- One layer, 0.5 mm thick, of the ring that closes the magnetic circuit round a motor's twelve wound teeth. The field changes at up to 200 Hz.
- 144 layers a motor, 2.88 million a year.
- Datum: the motor's axis, with one tooth at 12 o'clock.
- Teeth: every 30°, 11 mm wide, ending 54.3 mm from the axis. Both tip corners are bevelled 1.3 mm at 45°. The ring is slid on endwise, 150 K warmer, and must centre itself as it cools.
- Coils: their flat insulation lies 52.85 mm from the axis, square to each tooth.
- Frame: aluminium, bore 119.82 mm, shrunk on hot. It must still grip at 110 °C.
- A screw's dog point, 3.5 mm across, reaches in to 59 mm from the axis at 12 o'clock and sets the ring's angle.

The flux alternates at 200 Hz, so I take electrical steel, M400-50A, and at millions a year it is stamped. The toothed sheet drops out of this one's middle first, so one strip gives both.

Inside, twelve flats lie 53 mm from the axis, 0.15 clear of the coils' insulation. Each has a notch cut to the outline of the tooth tip. Warmed by 150 K, the ring grows about 0.1 mm in radius, which clears the bevels by 0.07. Cooling, it closes on them and centres itself.

The outside is 120 mm, +0.07/-0.04, for 0.18 of interference in the frame. Between two teeth the ring is 5.1 mm wide and carries up to 0.58 of the flux of an 11 mm tooth, so it works about a quarter harder than the tooth.

The notch for the dog is 6 wide and 1.2 deep. It sits over a tooth, where the flux parts to both sides and the ring can spare the iron.

The model, in CadQuery:

```python
"""Stator yoke sheet. The ring that closes round the wound teeth; one cut makes their tips and its notches"""

import math
import cadquery as cq

LOCK_NOTCH_W, LOCK_NOTCH_DEPTH = 6, 1.2  # 1.2 degrees of play each way about the dog, filled when the stator is potted in resin
SHEET_T = 0.5
STATOR_OD = 120
TEETH, TOOTH_W, TOOTH_BEVEL = 12, 11, 1.3
YOKE_R, PUNCH_CORNER = 53, 0.4
TOOTH_TIP_R = YOKE_R + TOOTH_BEVEL


def tooth_tips():
    """Twelve teeth. Their bevelled tips centre themselves in the yoke as it cools."""
    flank = [(YOKE_R - TOOTH_BEVEL, TOOTH_W / 2), (YOKE_R, TOOTH_W / 2), (TOOTH_TIP_R, TOOTH_W / 2 - TOOTH_BEVEL)]
    tip = (
        cq.Workplane("XY")
        .polyline([(u, -v) for u, v in flank] + flank[::-1])
        .close()
        .extrude(SHEET_T)
        .edges("|Z")
        .edges(">X")
        .fillet(PUNCH_CORNER)
        .val()
    )
    return cq.Workplane("XY").polarArray(0, 0, 360, TEETH).eachpoint(lambda loc: tip.moved(loc), True)


# it clocks the stack, and takes the dog of the lock screw
lock_notch = (
    cq.Workplane("XY", origin=(0, STATOR_OD / 2, 0))
    .box(LOCK_NOTCH_W, 2 * LOCK_NOTCH_DEPTH, SHEET_T, centered=(True, True, False))
    .edges("|Z")
    .fillet(PUNCH_CORNER)
)

opening = (
    cq.Workplane("XY")
    .polygon(TEETH, 2 * YOKE_R / math.cos(math.pi / TEETH))
    .extrude(SHEET_T)
    .rotate((0, 0, 0), (0, 0, 1), 180 / TEETH)
)

sheet = (
    cq.Workplane("XY")
    .circle(STATOR_OD / 2)
    .extrude(SHEET_T)
    .cut(lock_notch)
    .cut(opening)
    .cut(tooth_tips())
)

result = sheet
```
